A drone's cargo box, 265.4 mm wide and 389.4 mm long outside, needs a lid that stays on in the propellers' wash and opens by hand without tools. Measured down from the box's rim, each end wall has a slot 52 mm wide between 30 and 32.3 mm, and a runner along each long side begins at 5.7 mm and sticks out 8 mm. Four rubber feet press on the top from above, over the rim. Rain must run off, the lid is opened on every delivery, and 100 are needed a year.

The slots suggest a lid that locks itself by springing, with no loose fastener. Polypropylene takes repeated flexing, and 0.8 mm sheet is thin enough to bend by hand. It is laser-cut flat and folded hot.

The lid is 268 x 392 mm outside, which leaves 0.5 mm of play all round the box. Its ends reach 30 mm down and turn inward into tabs 50 mm wide. Each tab reaches about 6 mm behind the end wall. To open the lid, the user pulls an end outward until its tab leaves the slot. To shut it, the tab snaps back.

The long sides are only 6 mm deep, because the runners are in the way: they stop 0.5 mm above them. That is still enough to shed rain outside the rim and to stiffen the edge. The top is flat, so the rubber feet press it straight onto the box's rim.

The part in FreeCAD (millimetres):

```python
"""Box lid, drawn upside down: the top's outer face is on z = 0, and the box's rim meets it at z = 0.8."""

import math
import FreeCAD as App
import Part
from FreeCAD import Vector


def sin(a):
    return math.sin(math.radians(a))


def cos(a):
    return math.cos(math.radians(a))


BOX_W = 268
BOX_L = 392
BOARD_T = 0.8
LID_H = 30
LID_SIDE = 6
TUCK_W = 50
TUCK_L = 8
BOTH = (1, -1)


def flange(length, width, t, placement):
    """A quarter bend of radius t and a straight leg. The placement's origin is on the outer face where the bend starts; its x leads into the bend, its z inward."""
    def point(x, z):
        return Vector(x, -width / 2, z)

    def bend(r):
        return Part.Arc(
            point(0, 2 * t - r),
            point(r * sin(45), 2 * t - r * cos(45)),
            point(r, 2 * t),
        ).toShape()

    leg = Part.makePolygon([point(2 * t, 2 * t), point(2 * t, length), point(t, length), point(t, 2 * t)])
    start = Part.makeLine(point(0, t), point(0, 0))
    side = Part.Wire([bend(2 * t)] + leg.Edges + [bend(t), start])
    solid = Part.Face(side).extrude(Vector(0, width, 0))
    solid.Placement = placement
    return solid


def edge_plane(x, y, angle):
    return App.Placement(Vector(x, y, 0), App.Rotation(Vector(0, 0, 1), angle))


x, y = BOX_W / 2 - 2 * BOARD_T, BOX_L / 2 - 2 * BOARD_T
lid = Part.makeBox(2 * x, 2 * y, BOARD_T, Vector(-x, -y, 0))
flanges = []
for a in (0, 180):
    flanges.append(flange(LID_SIDE, 2 * y - 1, BOARD_T, edge_plane(x * cos(a), 0, a)))
    flanges.append(flange(LID_H, 2 * x - 1, BOARD_T, edge_plane(0, y * cos(a), a + 90)))
for s in BOTH:
    turn = App.Rotation(Vector(0, 0, 1), s * 90) * App.Rotation(Vector(0, 1, 0), -90)
    flanges.append(flange(TUCK_L, TUCK_W, BOARD_T, App.Placement(Vector(0, s * BOX_L / 2, LID_H), turn)))

result = lid.multiFuse(flanges).removeSplitter()
Part.show(result)
```
